A sealed slide's load table, through which a fixed strip passes. Datum: the screw axis at the table's middle; z is negative toward the load.
- Two guide blocks end at z −16: M4 at x ±25, y ±9 and x ±42, y ±8; 4 mm pins, 3 mm proud, at (31.3, 6.2) and (−31.3, −6.2).
- Load face z −28: M5 at x ±30 and ±50, y ±23.5; 5 H7 at x ±40, y 23.5.
- Strip, 36 wide: z −15 outside, −23.5 within x ±34.5. Four 3 mm formers press in at y ±15.5, x ±31 to ±45.5, down to z −17.5. Lid 39 x 1 at z −26.
- End pieces: M3 at y ±21.8, z −22; tongues 36.4 wide.
- M4 nipple in the −y flank; grease ports at x ±35.5 and 21.8.
- Magnet 8 x 5: +y flank, x −14, z −21.5.
- Thrust 2,040 N through the +x block.
- Room 134 x 60 mm; 300 yearly.

Features on all six sides and close pin holes call for milling from bar, in 6061. The table is 130 x 57 x 12 mm.

A tunnel 37 mm wide lets the strip through and leaves two 10 mm rails for the M5 threads. Its floor is a 6 mm web, 81 mm long. Toward the ends the web steps down to 3 mm under the strip's slopes, then opens into windows where the strip enters. All eight M4 heads bear at that lower level, sunk clear of the strip.

If the screws slipped, one pin would take the thrust: 2,040 / (4 x 2.6) = 196 MPa, below the alloy's 240.

A 3.8 mm gallery runs lengthwise through the web, with 1.1 mm of metal above and below, and 2 mm drillings lead to the ports. The nipple's hole lies 3.5 mm nearer the load face than the gallery, so a short drilling from the load face, later plugged, joins it to a cross bore. Grooves in the tunnel's walls take the lid.

CAD program (FreeCAD, mm):

```python
"""Table."""

import math

import FreeCAD as App
import Part
from FreeCAD import Vector

PITCH = {2.5: 0.45, 3: 0.5, 4: 0.7, 5: 0.8, 6: 1}
CLEAR = {2.5: 2.9, 3: 3.4, 4: 4.5}
REAM_STOCK, REAM_ROOM = 0.2, 0.5  # the drill under a reamer is that much smaller, and goes that much deeper
BALL_D = 4
RUNNER_X = 38
NUT_FEED_X = -16.2
RUNNER_SCREWS = [(x, s * y) for x, y in ((-13, 9), (4, 8)) for s in (-1, 1)]
PIN_AT, PIN_D, PIN_L, PIN_DEEP, PIN_ROOM = (-6.7, 6.2), 4, 8, 5, 0.5
FEED_X = -2.5
FEED_D = 2
TABLE_L, TABLE_W, TABLE_Z, FACE_Z, TABLE_EDGE, TABLE_CORNER = 130, 57, -16, -28, 0.5, 1
TUNNEL_W, TUNNEL_Z, WEB_L, WEB_R = 37, -22, 81, 3.5
SHELF_L, SHELF_Z = 95, -19  # the web's ends step down under the strip's ramps; the screws' heads bear at this level
NOTCH_W, NOTCH_R = 7, 1.6  # in each shelf, for the gallery's drill
TABLE_BORE = 8.2
WORK_HOLES, WORK_THREAD = [(i * x, s * 23.5) for x in (30, 50) for i in (-1, 1) for s in (-1, 1)], 8  # M5
WORK_PINS, WORK_PIN_D, WORK_PIN_DEEP = [(i * 40, 23.5) for i in (-1, 1)], 5, 7  # 5 H7
LID_Z = -26
LID_SLOT_W = 39.4
LID_SLOT_T = 1.2
BAR_Y = 15.5
BAR_TAIL = 2
BAR_FOOT = 9.5
BED_W = 2.9
BED_Z = -17.5
FLANK_PLUGS, FLANK_THREAD = [(-17, -22.5), (-5.5, -22.5), (5, -19)], 5.2  # two spare threads, and the mouth of the cross grease way
NIPPLE_AT = (9.5, -22.5)
GREASE_D = 4 - PITCH[4]  # cross way and link: the tap drill of their M4 plugs runs on
LINK_AT = ((FLANK_PLUGS[-1][0] + NIPPLE_AT[0]) / 2, -22.7)  # midway between the nipple's hole and the cross way, and open to both
LINK_DEEP, LINK_THREAD = 10.8, 4.2  # it runs past the whole of the cross way; an M4 plug shuts it
GALLERY_Z, GALLERY_D, GALLERY_SEAT, GALLERY_SEAT_L = FLANK_PLUGS[-1][1], 3.8, BALL_D - 0.04, 3.2  # runs through the web to both runners; two balls shut it
MAGNET_AT, MAGNET_D, MAGNET_T = (-14, -21.5), 8, 5  # NdFeB, in the +y flank; it trips the slide's limit switches
DEFLECTOR_T = 7
DEFLECTOR_SCREWS, DEFLECTOR_THREAD = [(s * 21.8, -22) for s in (-1, 1)], 7.2
STRIP_R = 40
STRIP_RISE = 8.5
STRIP_ANGLE = math.radians(20)  # slope of a ramp
RAMP_FOOT = TABLE_L / 2 + DEFLECTOR_T
BEND_L, BEND_H = STRIP_R * math.sin(STRIP_ANGLE), STRIP_R * (1 - math.cos(STRIP_ANGLE))
SLOPE_L = (STRIP_RISE - 2 * BEND_H) / math.tan(STRIP_ANGLE)
RAMP_TOP = RAMP_FOOT - 2 * BEND_L - SLOPE_L


def on_end(x, spots, way=1):
    """Places (y, z) on a face across X that looks along way."""
    return [(Vector(x, y, z), Vector(way, 0, 0)) for y, z in spots]


def on_flat(z, spots, way=1):
    return [(Vector(x, y, z), Vector(0, 0, way)) for x, y in spots]


def on_side(y, spots, way=1):
    return [(Vector(x, y, z), Vector(0, way, 0)) for x, z in spots]


def pilot_depth(size, thread):
    """How deep the tap drill goes under a blind thread."""
    return thread + 2 * PITCH[size]


def holes(body, places, d, depth):
    return body.cut([Part.makeCylinder(d / 2, depth, point, -way) for point, way in places])


def tapped(body, places, size, thread):
    body = holes(body, places, size, thread)
    return holes(body, places, size - PITCH[size], pilot_depth(size, thread))


def reamed(body, places, d, depth):
    body = holes(body, places, d, depth)
    return holes(body, places, d - REAM_STOCK, depth + REAM_ROOM)


def prism(points, along):
    return Part.Face(Part.makePolygon(points + points[:1])).extrude(along)


def both_sides(half):
    """The whole of an outline that is symmetric about its second axis."""
    return half + [(-u, v) for u, v in half[::-1]]


def boss_outline(w, h, edge):
    return both_sides([(w / 2 - edge, h / 2), (w / 2, h / 2 - edge), (w / 2, edge - h / 2), (w / 2 - edge, -h / 2)])


def rounded_block(x, length, width, r, z0, z1):
    """A block centred on (x, 0), with its upright edges rounded."""
    block = Part.makeBox(length, width, z1 - z0, Vector(x - length / 2, -width / 2, z0))
    return block.makeFillet(r, [edge for edge in block.Edges if edge.BoundBox.ZLength > 1])


def slot(x, y, length, width, z0, z1):
    """A slot along X; length is from centre to centre of its ends."""
    a, r = length / 2, width / 2
    p1, p2 = Vector(x - a, y - r, z0), Vector(x + a, y - r, z0)
    p3, p4 = Vector(x + a, y + r, z0), Vector(x - a, y + r, z0)
    wire = Part.Wire([
        Part.LineSegment(p1, p2).toShape(),
        Part.Arc(p2, Vector(x + a + r, y, z0), p3).toShape(),
        Part.LineSegment(p3, p4).toShape(),
        Part.Arc(p4, Vector(x - a - r, y, z0), p1).toShape(),
    ])
    return Part.Face(wire).extrude(Vector(0, 0, z1 - z0))


TABLE_SCREWS = [(i * (RUNNER_X + x), y) for i in (-1, 1) for x, y in RUNNER_SCREWS]
TABLE_PINS = [(i * (RUNNER_X + PIN_AT[0]), i * PIN_AT[1]) for i in (1, -1)]
OUTLETS = [(i * (RUNNER_X + FEED_X), 0) for i in (-1, 1)] + [(RUNNER_X + NUT_FEED_X, 0)]  # to both guides, and to the nut
BED_L, BEDS = BAR_TAIL + BAR_FOOT, [(i * (RAMP_TOP + (BAR_FOOT - BAR_TAIL) / 2), s * BAR_Y) for i in (-1, 1) for s in (-1, 1)]
TABLE_PLAN = boss_outline(TABLE_L, TABLE_W, TABLE_CORNER)
GALLERY_ENDS = [place for way in (1, -1) for place in on_end(way * WEB_L / 2, [(0, GALLERY_Z)], way)]

y, e = TABLE_W / 2, TABLE_EDGE
section = both_sides([(y, TABLE_Z), (y, FACE_Z + e), (y - e, FACE_Z)])
table = prism([Vector(-TABLE_L / 2, u, v) for u, v in section], Vector(TABLE_L, 0, 0))
table = table.common(prism([Vector(u, v, FACE_Z) for u, v in TABLE_PLAN], Vector(0, 0, TABLE_Z - FACE_Z)))
table = table.cut(Part.makeBox(TABLE_L, TUNNEL_W, TUNNEL_Z - FACE_Z, Vector(-TABLE_L / 2, -TUNNEL_W / 2, FACE_Z)))
table = table.cut(Part.makeBox(TABLE_L, LID_SLOT_W, LID_SLOT_T, Vector(-TABLE_L / 2, -LID_SLOT_W / 2, LID_Z - LID_SLOT_T / 2)))

# The steps down to the shelves, the windows through which the strip enters, and the notches
for start, width, r, z in ((WEB_L, TUNNEL_W, WEB_R, SHELF_Z), (SHELF_L, TUNNEL_W, WEB_R, TABLE_Z), (WEB_L, NOTCH_W, NOTCH_R, TABLE_Z)):
    table = table.cut([rounded_block(i * (start + TUNNEL_W) / 2, TUNNEL_W, width, r, FACE_Z, z) for i in (-1, 1)])
    table = table.removeSplitter()

# beds of the sliding bars
table = table.cut([slot(u, v, BED_L, BED_W, TUNNEL_Z, BED_Z) for u, v in BEDS])

table = holes(table, on_flat(TUNNEL_Z, TABLE_SCREWS, -1), CLEAR[4], TABLE_Z - TUNNEL_Z)
table = holes(table, on_flat(TUNNEL_Z, TABLE_SCREWS, -1), TABLE_BORE, SHELF_Z - TUNNEL_Z)
table = table.removeSplitter()
table = reamed(table, on_flat(TABLE_Z, TABLE_PINS), PIN_D, PIN_L - PIN_DEEP + PIN_ROOM)
table = tapped(table, on_flat(FACE_Z, WORK_HOLES, -1), 5, WORK_THREAD)
table = reamed(table, on_flat(FACE_Z, WORK_PINS, -1), WORK_PIN_D, WORK_PIN_DEEP)
for way in (-1, 1):
    table = tapped(table, on_end(way * TABLE_L / 2, DEFLECTOR_SCREWS, way), 3, DEFLECTOR_THREAD)
table = tapped(table, on_side(-y, FLANK_PLUGS[:-1] + [NIPPLE_AT], -1), 4, FLANK_THREAD)
table = holes(table, on_side(-y, FLANK_PLUGS[-1:], -1), 4, FLANK_THREAD)
table = holes(table, on_side(-y, FLANK_PLUGS[-1:], -1), GREASE_D, y)
table = holes(table, on_flat(FACE_Z, [LINK_AT], -1), GREASE_D, LINK_DEEP)
table = holes(table, on_flat(FACE_Z, [LINK_AT], -1), 4, LINK_THREAD)
table = holes(table, GALLERY_ENDS[:1], GALLERY_D, WEB_L)
table = holes(table, GALLERY_ENDS, GALLERY_SEAT, GALLERY_SEAT_L)
table = holes(table, on_flat(TABLE_Z, OUTLETS), FEED_D, TABLE_Z - GALLERY_Z)
table = holes(table, on_side(y, [MAGNET_AT]), MAGNET_D + 0.1, MAGNET_T)

result = table.removeSplitter()
Part.show(result)
```
